The far end of a linear axis needs a cap that supports the screw radially while letting it grow in length, and that takes 650 N when the carriage is driven against it. From its inner face and the axis's mounting face: the screw lies at z 28.5 with a 22 × 7 mm bearing starting 1 mm inside the cap, a 14 mm clip behind it and a journal reaching 10.5 mm in; the body has M4 threads at (±23.5, 21.5) and (±29, 5) and 3 mm dowels at (±11, 4.5) standing 4 mm out; a 36.5 × 0.1 mm cover strip enters 7.5 mm at z 44.2 under a 35 × 6 × 1 mm clamping plate; buffers with 2.6 mm stems sit at (±9, 47.8); and once these are squeezed, the carriage's two stop fingers meet the cap's inner face at x ±14.5 to ±18.5, z 35 to 39. The bearing is centred at assembly by up to 0.15 mm, customers may connect M5 suction or sealing air, and 1,500 caps are made a year.

A blind bearing bore keeps dirt out without a separate lid. It is 22 mm across and 9 mm deep, so the 7 mm bearing has 1 mm to float at each face. A 16 mm recess goes on to 12 mm depth and leaves the journal's end 1.5 mm clear. With a cap 16 mm thick, 4 mm of floor remains.

The cap is milled from 6061-T6 flat bar and anodised. The screw heads sink 6.5 mm and bear on 9.5 mm of metal. Dowel holes of 3.3 mm allow the shift for centring, and resin then fixes it. The underside is relieved by 0.4 mm so that the mounting face can't hold the cap off its place.

The strip's slot is 9.5 mm deep at its middle, 2 mm more than the strip needs there, and M4 set screws reach the clamping plate from the crown. The air port is at z 12, below the bearing.

CAD program (build123d, mm):

```python
"""End cap. Carries the floating bearing in a blind bore, and the air port."""

import math
from build123d import *

SCREW_Z = 28.5
PITCH = {3: 0.5, 4: 0.7, 5: 0.8, 6: 1, 8: 1.25}
CLEARANCE = {3: 3.4, 4: 4.5}
DRILL_POINT = 118
LEAD_IN, THREAD_MOUTH = 0.3, 0.2
CAP_W, CAP_H, CAP_SIDE_H, CROWN_R, CAP_CORNER_R = 69, 50.5, 46.5, 40, 0.5
END_CAP_T = 16
CAP_RELIEF = 0.4  # the cap stays clear of the mounting face
CAP_SCREWS = [(side * x, z) for x, z in ((23.5, 21.5), (29, 5)) for side in (-1, 1)]
CAP_SINK_D, CAP_SINK_DEPTH = 7.5, 6.5
CAP_DOWELS, CAP_DOWEL_PLAY = [(-11, 4.5), (11, 4.5)], 0.3  # the screw centres the cap within this play, which resin then fills
DOWEL_D = 3
DOWEL_DEPTH = 4.5
FLOAT_DEPTH, JOURNAL_ROOM_D, JOURNAL_ROOM_DEPTH = 9, 16, 12
AIR_PORT = (0, 12)  # M5, for suction or sealing air
AIR_THREAD = 6.5
STRIP_SLOT_W, STRIP_SLOT_H = 48, 1.3
STRIP_SLOT_DEPTH, STRIP_SLOT_R = 9.5, 12.5
CLAMP_SCREW_X, CLAMP_SCREW_IN = 14, 5
CLAMP_THREAD = 6.5
BUFFER_X, BUFFER_Z = 9, 47.8
BUFFER_HOLE_D, BUFFER_HOLE_DEPTH = 2.5, 5.5
STRIP_Z = 44.2
FLOAT_D = 22


def facing_motor(y):
    """The plane across the axis at y that looks toward -y, away from the body; its sketch axes are x and z."""
    return Plane.XZ.offset(-y)


def facing_far(y):
    """The plane across the axis at y that looks toward +y, to the body; its sketch axes are -x and z."""
    return Plane((0, y, 0), x_dir=(-1, 0, 0), z_dir=(0, 1, 0))


def turned(*corners):
    """The solid that corners (radius, z) sweep about the z axis."""
    with BuildPart() as part:
        with BuildSketch(Plane.XZ):
            Polygon(*corners, align=None)
        revolve(axis=Axis.Z)
    return part.part


def point_of(d):
    return d / 2 / math.tan(math.radians(DRILL_POINT / 2))


def pilot_depth(size, thread):
    """How deep a blind hole is drilled for a thread of that length."""
    return round(thread + 1.5 * PITCH[size] + 0.15, 1)


def drilled(d, depth, lead_in=0):
    """A blind hole below z = 0 that ends in the drill's point."""
    mouth = [(d / 2 + lead_in, 0), (d / 2, -lead_in)] if lead_in else [(d / 2, 0)]
    return turned((0, 0), *mouth, (d / 2, -depth), (0, -depth - point_of(d)))


def bored(d, depth, lead_in=LEAD_IN):
    """A flat-bottomed bore below z = 0, with its lead-in."""
    return turned((0, 0), (d / 2 + lead_in, 0), (d / 2, -lead_in), (d / 2, -depth), (0, -depth))


def tapped(size, thread, lead_in=0):
    """A blind metric thread below z = 0."""
    core, depth = size - PITCH[size], pilot_depth(size, thread)
    mouth = [(size / 2 + lead_in, 0), (size / 2, -lead_in)] if lead_in else [(size / 2, 0)]
    return turned((0, 0), *mouth, (size / 2, -thread), (core / 2, -thread), (core / 2, -depth), (0, -depth - point_of(core)))


CROWN_RUN = math.sqrt(CROWN_R**2 - (CROWN_R - CAP_H + CAP_SIDE_H) ** 2)
SLOT_SWEEP = STRIP_SLOT_W / 2 - math.sqrt(STRIP_SLOT_R**2 - (STRIP_SLOT_R - STRIP_SLOT_DEPTH) ** 2)


def cap_outline():
    side, flat = CAP_W / 2, CAP_W / 2 - CROWN_RUN
    with BuildSketch() as sketch:
        with BuildLine():
            Polyline((-side, CAP_SIDE_H), (-side, CAP_RELIEF), (side, CAP_RELIEF), (side, CAP_SIDE_H))
            RadiusArc((side, CAP_SIDE_H), (flat, CAP_H), -CROWN_R)
            Line((flat, CAP_H), (-flat, CAP_H))
            RadiusArc((-flat, CAP_H), (-side, CAP_SIDE_H), -CROWN_R)
        make_face()
        fillet([v for v in sketch.vertices() if abs(v.X) > side - 0.1], CAP_CORNER_R)
    return sketch.sketch


def cap_blank(thickness):
    """The cap without its bearing bore and air port. The outer face lies at y = 0, the inner face, on the body, at y = thickness."""
    outline = facing_far(0) * cap_outline()
    sink, clamp_hole = bored(CAP_SINK_D, CAP_SINK_DEPTH), tapped(4, CLAMP_THREAD, THREAD_MOUTH)
    buffer_hole, dowel = drilled(BUFFER_HOLE_D, BUFFER_HOLE_DEPTH, LEAD_IN), drilled(DOWEL_D + CAP_DOWEL_PLAY, DOWEL_DEPTH, LEAD_IN)
    with BuildPart() as part:
        extrude(outline, thickness)
        chamfer(part.faces().filter_by(Axis.Y).edges(), LEAD_IN)
        with Locations(facing_motor(0)), Locations(CAP_SCREWS):
            add(sink, mode=Mode.SUBTRACT)
            Hole(CLEARANCE[4] / 2, thickness)
        with Locations(facing_far(thickness)):
            with Locations((-BUFFER_X, BUFFER_Z), (BUFFER_X, BUFFER_Z)):
                add(buffer_hole, mode=Mode.SUBTRACT)
            with Locations(CAP_DOWELS):
                add(dowel, mode=Mode.SUBTRACT)
        with BuildSketch(Plane.XY.offset(STRIP_Z)):  # slot for the strip and its clamp
            with Locations((0, thickness - STRIP_SLOT_DEPTH + STRIP_SLOT_R)):
                SlotCenterToCenter(2 * SLOT_SWEEP, 2 * STRIP_SLOT_R)
        extrude(amount=STRIP_SLOT_H, mode=Mode.SUBTRACT)
        with Locations([(x, thickness - CLAMP_SCREW_IN, CAP_H) for x in (-CLAMP_SCREW_X, CLAMP_SCREW_X)]):
            add(clamp_hole, mode=Mode.SUBTRACT)
    return part.part


blank, seat, room = cap_blank(END_CAP_T), bored(FLOAT_D, FLOAT_DEPTH), bored(JOURNAL_ROOM_D, JOURNAL_ROOM_DEPTH)
with BuildPart() as part:
    add(blank)
    with Locations(facing_far(END_CAP_T)), Locations((0, SCREW_Z)):
        add([seat, room], mode=Mode.SUBTRACT)
    with Locations(facing_motor(0)), Locations(AIR_PORT):
        Hole(5 / 2, AIR_THREAD)
        Hole((5 - PITCH[5]) / 2, END_CAP_T)

result = part.part
```
